Two 1.5 mm covers meet above the open top of an electrical case, with a 0.5 mm gap between them, and their edges need support along that seam. The bar spans the 224 mm between the case's two top flanges and lies level with their upper faces. Measured from the seam, a switch body hangs down from 20 mm on one side; on the other, hands and tools reach in, so the opening should stay wide. Devices below end 83 mm under the covers. A person leaning on the seam puts 200 N on the middle of the span. The case stands indoors, and 400 bars a year are needed.

A flat strip is the obvious start, but the load rules it out. At mid-span the moment is 200 x 224 / 4 = 11,200 N·mm, and a strip 24 x 1.5 mm would see over 1,200 MPa.

Bent into a channel 24 mm wide and 12 mm high, open downwards, the same 1.5 mm DC01 sees about 110 MPa and sags about 0.25 mm. It is laser cut and bent twice, with no tooling of its own.

The 24 mm width gives each cover nearly 9 mm of flat bearing beside the gap. It leaves 8 mm to the switch body and takes only 12 mm from the opening on the other side. The bar is 224 mm long, the full distance between the flanges. The case's walls spring enough to be clamped onto its ends, which closes the joints for TIG welding.

CAD program (OpenSCAD, mm):

```openscad
// Cross bar.

$fn = 96;

DEPTH = 260;  // of the case, front to rear
SHEET = 1.5;
BEND_R = 1.5;
EDGE = SHEET + BEND_R;  // outer bend radius
FLANGE = 18;
MID_Y = DEPTH / 2;
BAR_W = 24;
BAR_H = 12;
eps = 0.01;

module rounded_rectangle(w, h, r) {
    offset(r = r)
        square([w - 2 * r, h - 2 * r], center = true);
}

module bar_profile() {
    difference() {
        rounded_rectangle(BAR_W, 2 * BAR_H, EDGE);
        rounded_rectangle(BAR_W - 2 * SHEET, 2 * (BAR_H - SHEET), BEND_R);
        // open underside
        translate([-BAR_W / 2 - eps, -BAR_H - eps])
            square([BAR_W + 2 * eps, BAR_H + eps]);
    }
}

// The body's walls spring, and are clamped onto its ends for welding
module bar() {
    rotate([90, 0, 0])
        linear_extrude(height = 2 * (MID_Y - FLANGE), center = true)
            bar_profile();
}

bar();
```
